This is the moving rear edge of a survey drone's left wing, which steers it in roll. It swings 20° each way.
- Fills a gap that runs from −1.5 to 778 mm, measured outward from the part's inboard end. The wing's depth at the hinge line, over its skins, is about 16 mm at the inboard end and 11.5 at the outboard end; from hinge line to trailing edge it is 57 and 39 mm.
- The hinge line lies 3 mm under the top surface. The wing's skins end 1 mm ahead of it and the rear spar 3 mm ahead, both cut upright.
- Four hinges at 40, 290, 510 and 730 mm from the inboard end: 5 mm wide knuckles, with 3 mm shanks that reach 17 mm back and are glued in.
- A 2.5 mm thick drive horn at 260 mm, glued in from below, 8 to 22 mm behind the hinge line.
- Air load gives about 0.2 N m about the hinges; a stalled servo gives 1.05 N m.
- Painted white, outdoors. 150 a year.

A long, thin wedge has to hold glued hinges and resist twist from a single horn. Solid spruce does this without ribs, skin or mould. Routed from a board, it weighs about 130 g.

Top and underside are plain planes, so the cutter works quickly and the trailing edge keeps about 2 mm of wood. The piece stays about 1.5 mm clear of the gap at each end.

The front face starts 0.7 mm behind the hinge line and slopes back at 30° below it. That leaves room for 20° of downward travel. At each hinge a 9 mm wide notch clears the 5 mm knuckle, and a 3.1 mm hole, which ends 18 mm behind the hinge line, takes the shank along the grain's width.

The horn's slot is 2.66 mm wide and opens downward. It stops 1 mm below the hinge line, so the top surface stays whole.

The model, in CadQuery:

```python
"""Left aileron."""

from math import cos, radians, sin, sqrt
import cadquery as cq

BOND = 0.16  # glue line
SEAM = BOND / 2  # at the trailing edge, each wing skin stops this far from the parting between them
SKIN = 1
HINGE_SUNK = 3
HINGE_D = 3
HINGE_L = 17
HINGE_W = 5
FLAP_NOSE = 0.7
FLAP_BEVEL = 30
HORN_T = 2.5
HORN_FOOT = (8, 22, -1)

# The straight-tapered left wing: x runs out along it from the leading edge of its root.
SPAN, ROOT, TIP, SWEEP = 1718, 355, 173, 148
CAMBER, THICK = 0.03, 0.115
HINGE, FLAP_FROM, FLAP_TO = 0.78, 890, 1668
HINGES, HORN = (930, 1180, 1400, 1620), 1150


def foil_point(part, side, chord, camber, thick, out=0):
    """y and z on a NACA four-digit section at that part of its chord, out beyond the inside of the skin."""
    def spot(u):
        t = u * u
        mean = camber * (1 - ((t - 0.4) / (0.4 if t < 0.4 else 0.6)) ** 2)
        half = 5 * thick * (0.2969 * u - 0.126 * t - 0.3516 * t ** 2 + 0.2843 * t ** 3 - 0.1036 * t ** 4)
        return cq.Vector(t * chord, (mean + side * half) * chord + side * SEAM * t)
    here = spot(sqrt(part))
    along = (spot(sqrt(part) + 1e-4) - spot(sqrt(part) - 1e-4)).normalized()
    return here.x - side * along.y * out, here.y + side * along.x * out


def spot(x, part, side, out=SKIN):
    chord = ROOT + (TIP - ROOT) * x / SPAN
    y, z = foil_point(part, side, chord, CAMBER, THICK, out)
    return cq.Vector(x, SWEEP * x / SPAN + y, z)


def hinge_at(x):
    """On the hinge line: x along it, y along the top of the control surface at neutral."""
    top = spot(x, HINGE, 1)
    along = spot(x + 1, HINGE, 1) - top
    normal = along.cross(spot(x, 1, 1) - top).normalized()
    return cq.Plane(top - normal * HINGE_SUNK, along, normal)


def flap_gap():
    """A swept hinge line needs more room at the ends."""
    return 1.5 + 6 * hinge_at(0).xDir.y


def flap_lines():
    """In the control surface's own frame: its plan, three points of its underside, and where its hinges and horn stand."""
    frame = hinge_at(FLAP_FROM)
    ends = (FLAP_FROM, FLAP_TO - flap_gap())
    (a, b), (c, d) = ([frame.toLocalCoords(spot(x, part, 1)) for x in ends] for part in (HINGE, 1))
    plan = [(a.x, FLAP_NOSE), (b.x, FLAP_NOSE), (d.x, d.y), (c.x, c.y)]
    under = [frame.toLocalCoords(spot(x, part, -1)) for x, part in ((ends[0], HINGE), (ends[1], HINGE), (ends[0], 1))]
    hinges = [frame.toLocalCoords(hinge_at(x).origin).x for x in HINGES]
    return plan, under, hinges, frame.toLocalCoords(hinge_at(HORN).origin).x


def half_space(plane):
    return cq.Workplane(plane).rect(4000, 4000).extrude(200)


def make_left_flap():
    plan, (a, b, c), hinges, horn = flap_lines()
    underside = cq.Plane(a, b - a, (b - a).cross(c - a))
    bevel = cq.Plane((0, FLAP_NOSE, 0), (1, 0, 0), (0, cos(radians(FLAP_BEVEL)), sin(radians(FLAP_BEVEL))))
    knuckle_notches = (
        cq.Workplane("XY").workplane(offset=-25)
        .pushPoints([(x, -2) for x in hinges])
        .rect(HINGE_W + 4, 9)
        .extrude(50)
        .edges("|Z").fillet(2)
    )
    hinge_holes = (
        cq.Workplane("XZ")
        .pushPoints([(x, 0) for x in hinges])
        .circle((HINGE_D + 0.1) / 2)
        .extrude(-(HINGE_L + 1))
    )
    horn_slot = (
        cq.Workplane("XY").workplane(offset=HORN_FOOT[2])
        .center(horn, (HORN_FOOT[0] + HORN_FOOT[1]) / 2)
        .slot2D(HORN_FOOT[1] - HORN_FOOT[0] + HORN_T + BOND, HORN_T + BOND, 90)
        .extrude(-25)
    )
    return (
        cq.Workplane("XY").workplane(offset=HINGE_SUNK)
        .polyline(plan).close()
        .extrude(-25)
        .intersect(half_space(underside))
        .intersect(half_space(bevel))
        .cut(knuckle_notches)
        .cut(hinge_holes)
        .cut(horn_slot)
    )


result = make_left_flap()
```
